- Traps two swinging blades on a drone's rotor hub. The owner removes it to change a blade.
- Datum, mm: the hub's top face, on the rotor's axis, z up.
- Hub: a bar 21.5 × 7.5 with 3 mm corners. Two pins, 2.2 across, stand at x ±7 and rise to z 0.8.
- Blades: roots 1.7 thick turn on the pins, in a 2.0 space just below z 0.
- Fastener: one 1.4 × 4 tapping screw on the axis, head 2.7 across, into a pilot in the hub. It needs about 3 of thread.
- Each blade pulls its pin outward with about 9 N at 8,000 rpm.
- Fingers may touch it. Keep it light and balanced.
- 800,000 a year, four on each drone.

Each pin is a cantilever pulled by 9 N. Two blind holes, 2.3 mm across and 0.9 mm deep, take the pins' tops with 0.05 mm of play all round. A pin must lean that far before the cap helps, so I count on the hub alone: 9 N at 1 mm up the pin makes 9 N mm, about 9 MPa at the root of a 2.2 mm pin, and the hub's ABS bears about 40. The holes leave a closed 1 mm roof.

The cap follows the hub's outline and is 1.9 mm thick. In the middle a 3 mm counterbore leaves 1 mm under the screw head, which gives the 4 mm screw its 3 mm of thread. The head stands about 0.3 mm proud.

I mould it in ABS. Both ends are alike, so it balances and fits either way round, which helps an owner at a kitchen table. The sides lean 3° and the top edge is rounded by 0.5 mm for fingers. The underside is flat and serves as the parting face.

CAD program (CadQuery, mm):

```python
"""Hub cap. The hub's top face, z 0 in the brief, lies at z = CAP_Z here."""

import cadquery as cq

WALL = 1
GAP = 0.1
SMALL_CLEAR = 1.6
SMALL_BOSS = 3.0
CAP_Z = 22.6
CAP_TOP = 24.5
HUB_BAR = (21.5, 7.5)
HUB_CORNER = 3
BLADE_PIVOT = 7
BLADE_PIN = 2.2

BLADE_PINS = [(BLADE_PIVOT, 0), (-BLADE_PIVOT, 0)]

hub_bar = cq.Sketch().rect(*HUB_BAR).vertices().fillet(HUB_CORNER)

pins = (
    cq.Workplane("XY", origin=(0, 0, CAP_Z))
    .pushPoints(BLADE_PINS)
    .circle((BLADE_PIN + GAP) / 2)
    .extrude(CAP_TOP - WALL - CAP_Z)
)

cap = (
    cq.Workplane("XY", origin=(0, 0, CAP_Z))
    .placeSketch(hub_bar)
    .extrude(CAP_TOP - CAP_Z, taper=3)
    .faces(">Z")
    .edges()
    .fillet(0.5)
    .cut(pins)
    .faces(">Z")
    .workplane(origin=(0, 0, CAP_TOP))
    .cboreHole(SMALL_CLEAR, SMALL_BOSS, CAP_TOP - CAP_Z - WALL)
)

result = cap
```
